A 45 kg power source stands loose on top of its cooler, and shallow foot recesses keep it from sliding. This piece stops it from lifting off; one sits on a side wall and one on the back. At both places the two cases are flush and offer four M6 threads, 86 mm apart along the joint line and 12 mm above and below it. Should the cart tip, one piece alone may have to hold the full 441 N. Spatter and dust reach it. Production takes 400 a year.

Both walls are flush, so a flat plate does the job and fits either place. It is laser-cut from 3 mm S235 and powder coated.

Strength isn't the issue. Across a row of two holes, (110 - 2 × 6.6) × 3 = 290 mm² is left, and 441 N gives 1.5 MPa.

The holes settle the outline: 12 mm from each hole's centre to the edges makes it 110 × 48 mm, which supports the screw heads fully. The holes are 6.6 mm, so that the plate still goes on when the two cases sit a few tenths apart. The corners are rounded to 6 mm for hands that reach past.

The model, in build123d:

```python
"""Welder tie."""

import math
from functools import cache
from build123d import *

CLEAR = {2.5: 2.9, 3: 3.4, 4: 4.5, 5: 5.5, 6: 6.6, 8: 9, 12: 14}
EDGE = 0.5  # lead-in on turned corners
SHEET = 3
TIE_L = 110
TIE_H = 48
TIE_ROUND = 6
TIE_SCREWS = 86
TIE_SCREW_Z = 12


def section(*points, edge=EDGE):
    """Half section about z through (diameter, z) points, with a lead-in on each square outside corner."""
    corners = [Vector(d / 2, 0, z) for d, z in points]
    turns = list(zip(corners[-1:] + corners[:-1], corners, corners[1:] + corners[:1]))
    sense = sum(b.cross(c).Y for _, b, c in turns)
    out = []
    for a, b, c in turns:
        before, after = b - a, c - b
        outside = before.normalized().cross(after.normalized()).Y * math.copysign(1, sense) > 0.99
        size = min(edge, 0.6 * min(before.length, after.length))
        if outside and b.X > 0 and size >= 0.25:
            out += [b - before.normalized() * size, b + after.normalized() * size]
        else:
            out.append(b)
    return Face(Wire.make_polygon(out))


def spun(*points):
    return Solid.revolve(section(*points, edge=0), 360, Axis.Z)


@cache
def bored(d, depth):
    return spun((0, 0), (d, 0), (d, -depth), (0, -depth))


def cut(tool, places):
    """Takes a hole's shape out of the piece being built, at each place."""
    add([tool.moved(place) for place in places], mode=Mode.SUBTRACT)


def tie_holes():
    return [Pos(sx * TIE_SCREWS / 2, sy * TIE_SCREW_Z, SHEET) for sx in (-1, 1) for sy in (-1, 1)]


@cache
def make_welder_tie():
    with BuildPart() as tie:
        with BuildSketch():
            RectangleRounded(TIE_L, TIE_H, TIE_ROUND)
        extrude(amount=SHEET)
        cut(bored(CLEAR[6], SHEET), tie_holes())
    return tie.part


result = make_welder_tie()
```
